Keep the live ends of a 200 V stator winding away from the aluminium frame round them. Datum: the shaft's axis and the stack's rear face; lengths run rearward.

The frame's bore is 76 mm. Within it, 24 soldered pins of 1 mm stand on a 71.2 mm circle and end at 9.2 mm. A plastic cap, 74.8 mm across, covers the stack up to 1.2 mm. A round circuit board, 75.5 mm across, lies from 7 to 8.6 mm. Its tab, 11.4 mm wide and centred 3 mm to one side of the vertical, rises out through a notch in the frame. That notch is 12.2 mm wide, has bare metal edges and is open from 3 mm rearward. At the bore, the rear bracket starts at 13 mm. An M2.5 x 4 earth screw comes through the top of the frame at 11.7 mm, 6 mm from the vertical on the side away from the tab, and stands 0.7 mm into the bore.

The piece goes in with the board, before the frame is fitted, and is bonded to the frame. Motors a year: 20,000.

Between board and bore there is 0.25 mm a side, so the barrier has to be film. Polyester 0.125 mm thick takes half of that and leaves the rest as play.

It is a strip 9.2 mm wide, cut flat on a steel-rule die and rolled against the bore. It starts level with the top of the plastic cap, at 1.2 mm, and ends at 10.4 mm, so it overlaps the pin ends by 1.2 mm. The cap is too narrow to carry it, so a gauge must hold it at that height until it is bonded; if it slips down to the stack, the overlap is gone. A moulded ring this thin would be hard to fill, and a strip costs next to nothing to cut.

The strip is about 227 mm long and does not close. Its ends leave 11.6 mm for the tab, 0.1 mm free on each side. The frame's notch is wider than that, so the film overhangs each bare edge by 0.3 mm and keeps the board off the metal.

The earth screw is too long for this film. Its thread begins 0.05 mm behind the film's edge, closer than a strip can be cut and placed, so it can catch and tear the film, and it stands about 2 mm from a live pin with no film between. So before motors are built the screw must become M2.5 x 3, and its designer is asked for that: lug and washer take 1 mm, and the other 2 mm, about four turns of thread, end inside the frame's 2.3 mm wall. The film is drawn for that screw, which the model doesn't have yet.

CAD program (FreeCAD, mm):

```python
"""Large insulating collar. Lines the frame round the terminal pins and the connection board, and overhangs the notch's bare edges.

Built along the shaft's axis, with z = 0 on the motor's mounting face, +z to the rear and +y up; the stack's rear face is at z = 91.
"""

import math
import FreeCAD as App
import Part
from FreeCAD import Vector


class Large:
    """750 W, 2.39 N m at 3,000 rpm, 4.4 A."""
    stator, stack_at, sheets = 76, 26, 130
    cap, rim_high = 1.2, 5
    pin_deep, pin_long = 3, 7.2
    tab_at = 3


LAMINATION = 0.5
COLLAR = 0.125
TAB = 11.4
TAB_PLAY = 0.1

m = Large
m.stack = m.sheets * LAMINATION
m.stack_end = m.stack_at + m.stack
m.pin_at = m.stack_end + m.rim_high - m.pin_deep
m.collar_at, m.collar_end = m.stack_end + m.cap, m.pin_at + m.pin_long + 1.2


def collar_opening(m):
    """The angles between which the collar is open: it hugs the board's tab."""
    near, far = (math.degrees(math.acos((m.tab_at + side * (TAB / 2 + TAB_PLAY)) / (m.stator / 2 - COLLAR))) for side in (-1, 1))
    return far, near


r, start, end = m.stator / 2, m.collar_at, m.collar_end
first, last = collar_opening(m)
axis = Vector(0, 0, 1)

collar = Part.makeCylinder(r, end - start, Vector(0, 0, start), axis, 360 + first - last)
collar = collar.cut(Part.makeCylinder(r - COLLAR, end - start + 2, Vector(0, 0, start - 1)))
collar = collar.rotated(Vector(0, 0, 0), axis, last)

result = collar
Part.show(result)
```
